Two acrylic decks of a small indoor robot lie 19.05 mm apart, and at each of six wheels a 4-40 screw, 2.84 mm thick, clamps them together. The piece wanted here surrounds that screw between the decks and keeps them from being drawn together. It also guides a coil spring, 5.6 mm outside and 4.8 mm inside, and a steel bracket with a 4.7 mm eye that slides up and down below the spring. The spring's upper end must bear on this piece, with up to 3.2 N. Spring and bracket are put on from the lower end before assembly. Yearly need: 1800.

One round piece can do all three jobs: distance tube, guide and spring seat. It is turned from PA6 bar in one chucking, shank outward, and parted off behind the flange. Nylon lets the steel eye slide dry and doesn't scratch the acrylic.

The whole length is 19.0 mm. The screw draws the decks together by the last 0.05 mm and then clamps solid.

The shank is 4.4 mm across, which leaves 0.3 mm in the bracket's eye and 0.4 mm inside the spring. With a 3.1 mm bore for the screw its wall is 0.65 mm. The flange, 6.4 mm across and 1.2 mm thick, covers the spring's full end. A 0.3 mm chamfer at the free end helps spring and bracket on.

CAD program (CadQuery, mm):

```python
"""Flanged spacer. It fills the gap between the decks, so the guide screw clamps solid. Its shank guides bracket and spring; its flange, on top in the robot, seats the spring.
Drawn upside down: the flange's face against the upper deck lies at z = 0, and the shank's lower end points to +z."""

import cadquery as cq

LEAD_IN = 0.3
FLANGE_D, FLANGE_T, SHANK_D, SHANK_BORE, SHANK_L = 6.4, 1.2, 4.4, 3.1, 17.8

result = (
    cq.Workplane("XY")
    .circle(FLANGE_D / 2)
    .extrude(FLANGE_T)
    .faces(">Z")
    .workplane()
    .circle(SHANK_D / 2)
    .extrude(SHANK_L)
    .faces(">Z")
    .edges()
    .chamfer(LEAD_IN)
    .faces(">Z")
    .workplane()
    .hole(SHANK_BORE)
)
```
